One rotating part drives the wave bearing of a harmonic reducer. Datum z = 0 is the pulley's shoulder, formed by a separate sleeve; inward is positive.

- Outside: 14 h6 for 25 mm, 5 × 5 × 20 key to DIN 6885, M5 end thread.
- The sleeve runs to z = 7.5 on the rear journal. A 6002 bearing (15 mm bore) follows to z = 16.5, and a 6900 (10 mm bore) sits from z = 38.5 to 44.5.
- Between them, from z = 29 to 38, sits a flexible ball bearing, bore 45.2 mm, radial play 0.03 mm. Hold it oval, ±0.24 mm in radius, with no play left. Its cage, 51 to 56 mm across, stands out 0.8 mm to the rear and must not escape.
- Keep within 60 mm diameter. From z = 39 the reducer's cover leaves only the 6900's 22 mm seat, which is closed at z = 45.2.

Torque is about 4 N m, axial thrust 360 N, speed up to 5,600 rpm. 3,000 a year. Our grinders do only round and flat work.

Torque is low: 4 N m gives about 15 MPa of shear even if only the 11 mm left beside the keyway counts. Accuracy of the oval matters more. I make cam and shaft one piece, so no joint can put the cam off centre.

The oval cannot be ground here, so it is milled last, set from the ground journals. That rules out a hard shaft, and C45 is enough. The blank is forged with its disc, because turning a 53 mm flange from bar would waste most of the metal.

The cam has the girth of a 45.23 mm circle, 0.03 mm over the bearing's bore. The press fit takes up the play and holds the bearing. A 48 mm shoulder stops the bearing's inner ring. Behind it a 53 mm flange overlaps the cage with a 0.5 mm gap, so the cage cannot work out.

A 19 mm body gives the rear bearing its shoulder. Undercuts at both ball bearing journals clear the grinding wheel. Eight 6 mm holes through the cam save weight and leave about 3 mm to its rim.

CAD program (CadQuery, mm):

```python
"""Input shaft. Keyed end, two journals, and the oval cam with the flange that keeps the ball cage in. +z is inward, and z = 0 lies 1 mm inward of the pulley's shoulder, which is at z = -1 here"""

from math import cos, radians, sin, tan
import cadquery as cq

SHAFT_PLAY = 0.005
BEARING_PRESS = 0.01
EDGE = 0.5  # chamfer of outside edges and lead-ins
BREAK = 0.3  # chamfer of small edges and hole mouths
POINT = 118  # drill point
REAR_BEARING = (15, 32, 9)
FRONT_BEARING = (10, 22, 6)
SHAFT_SEAL = (20, 30, 5)
SEAL_SINK = 0.3
PLATE_T = 4
WEB_T = 1.2
INNER_W = 21
DIAPHRAGM_GAP = 0.7
LIFT, OVAL_ARC = 0.24, 30  # the cam's curve is LIFT x cos 2 phi, in tangent arcs of so many degrees
FLEX_BEARING = (45.2, 61.3, 9)
RIM_T = 3.3
SPLINE_T = 9
SHAFT_D, SHAFT_L, SHAFT_OUT = 14, 25, 26  # h6
KEY_W, KEY_L, KEYWAY, KEY_FROM = 5, 20, 3, 2.5  # DIN 6885 A
END_THREAD_D, END_TAP_D, END_THREAD, END_DRILLED = 5, 4.2, 10, 13
CENTRE_D, CENTRE_ANGLE = 2.5, 60  # centre hole in the front end
BODY_D, COLLAR_D, COLLAR, CAM_SINK = 19, 13, 0.5, 1
GUARD_D, GUARD_T, SHOULDER_D, SHOULDER_T = 53, 1.2, 48, 1.3
UNDERCUT_W, UNDERCUT, UNDERCUT_R = 1.2, 0.2, 0.4  # for the grinding wheel, at each journal's shoulder
CAM_PRESS = 0.03  # over the flexible bearing's bore; it holds 1200 N, against 360 N of thrust at the momentary torque
KEY_PRESS = 0.02  # the keyway (P9) is so much under its key
CAM_HOLES, CAM_HOLE_D, CAM_HOLE_PCD = 8, 6, 33
RIM_AT = PLATE_T
OUTER_AT = RIM_AT + RIM_T
INNER_AT = OUTER_AT + DIAPHRAGM_GAP
SPLINE_AT = INNER_AT + INNER_W
COVER_AT = SPLINE_AT + SPLINE_T
CAM_AT = COVER_AT - CAM_SINK - FLEX_BEARING[2]
NECK_AT = SHAFT_L - SHAFT_OUT
SEAL_SEAT = SHAFT_SEAL[2] + SEAL_SINK
REAR_AT = SEAL_SEAT + WEB_T
HUB_AT = REAR_AT + REAR_BEARING[2]
FRONT_AT = CAM_AT + FLEX_BEARING[2] + COLLAR
WASHER_AT = FRONT_AT + FRONT_BEARING[2]
CAM_D = FLEX_BEARING[0] + CAM_PRESS  # of the circle that is as long as the cam's oval


def section(*corners):
    """Half a section as (radius, z), to revolve about z. A third number chamfers that corner, or rounds it if negative."""
    points = [corner[:2] for corner in corners]
    sketch = cq.Sketch().polygon([*points, points[0]])
    for r, z, size in [corner for corner in corners if len(corner) == 3]:
        sketch.reset().vertices(cq.selectors.NearestToPointSelector((r, z, 0)))
        if size > 0:
            sketch.chamfer(size)
        else:
            sketch.fillet(-size)
    return sketch.reset()


def bore(d, depth, mouth, drill_d, drilled):
    """A hole's solid from z = 0 down: its chamfered mouth, and the drilled end with its point under a thread or reamed length."""
    return (
        cq.Workplane("XZ")
        .polyline([
            (0, 0), (d / 2 + mouth, 0), (d / 2, -mouth), (d / 2, -depth),
            (drill_d / 2, -depth), (drill_d / 2, -drilled), (0, -drilled - drill_d / 2 / tan(radians(POINT / 2))),
        ])
        .close()
        .revolve(360, (0, 0, 0), (0, 1, 0))
    )


def oval_arcs(r, lift=LIFT):
    """The cam's curve as (centre, radius, start angle) of its arcs: as long as the circle of radius r, and by lift further out on x."""
    half = radians(OVAL_ARC / 2)
    once, thrice = cos(half), sin(2 * half) / 2 / sin(3 * half)
    swing = lift / (once + thrice - 1)
    arcs = []
    for middle in range(0, 360, OVAL_ARC):
        a = radians(middle)
        centre = (swing * (thrice * cos(3 * a) + once * cos(a)), swing * (thrice * sin(3 * a) - once * sin(a)))
        arcs.append((centre, r - swing * cos(2 * a), middle - OVAL_ARC / 2))
    return arcs


def oval(r, z=0.0):
    arcs = [
        [(x + radius * cos(radians(start + turn)), y + radius * sin(radians(start + turn))) for turn in (0, OVAL_ARC / 2, OVAL_ARC)]
        for (x, y), radius, start in oval_arcs(r)
    ]
    outline = cq.Workplane("XY", origin=(0, 0, z)).moveTo(*arcs[0][0])
    for _, middle, end in arcs:
        outline = outline.threePointArc(middle, end)
    return outline.close()


def undercut(r, shoulder, way):
    """Corners of a section from a journal of radius r into its shoulder; the journal lies that way from it."""
    return [(r, shoulder + way * UNDERCUT_W), (r - UNDERCUT, shoulder + way * UNDERCUT_W / 2), (r - UNDERCUT, shoulder, -UNDERCUT_R)]


shoulder = CAM_AT - SHOULDER_T
guard, cam_face, nose = shoulder - GUARD_T, CAM_AT + FLEX_BEARING[2], WASHER_AT - BREAK
stub, centre = (SHAFT_D - SHAFT_PLAY) / 2, CENTRE_D / 2 / tan(radians(CENTRE_ANGLE / 2))
rear, front = (REAR_BEARING[0] + BEARING_PRESS) / 2, (FRONT_BEARING[0] + BEARING_PRESS) / 2

profile = section(
    (0, -SHAFT_OUT), (stub, -SHAFT_OUT, EDGE), (stub, NECK_AT), (rear, NECK_AT + 2 * EDGE),
    *undercut(rear, HUB_AT, -1), (BODY_D / 2, HUB_AT, BREAK), (BODY_D / 2, guard, -2), (GUARD_D / 2, guard, BREAK),
    (GUARD_D / 2, shoulder), (SHOULDER_D / 2, shoulder), (SHOULDER_D / 2, CAM_AT), (COLLAR_D / 2, CAM_AT), (COLLAR_D / 2, FRONT_AT),
    *undercut(front, FRONT_AT, 1)[::-1], (front, nose, EDGE), (CENTRE_D / 2, nose), (0, nose - centre),
)
cam = oval(CAM_D / 2, CAM_AT).extrude(FLEX_BEARING[2]).faces(">Z").edges().chamfer(BREAK)
cam_holes = (
    cq.Workplane("XY", origin=(0, 0, cam_face))
    .polarArray(CAM_HOLE_PCD / 2, 0, 360, CAM_HOLES)
    .circle(CAM_HOLE_D / 2)
    .extrude(guard - cam_face)
)
keyway = (
    cq.Workplane("YZ", origin=(SHAFT_D / 2, 0, KEY_FROM + KEY_L / 2 - SHAFT_OUT))
    .slot2D(KEY_L, KEY_W - KEY_PRESS, 90)
    .extrude(-KEYWAY)
)
end_thread = (
    bore(END_THREAD_D, END_THREAD, EDGE, END_TAP_D, END_DRILLED)
    .rotate((0, 0, 0), (1, 0, 0), 180)
    .translate((0, 0, -SHAFT_OUT))
)

result = (
    cq.Workplane("XZ")
    .placeSketch(profile)
    .revolve(360, (0, 0, 0), (0, 1, 0))
    .union(cam)
    .cut(cam_holes)
    .cut(keyway)
    .cut(end_thread)
)
```
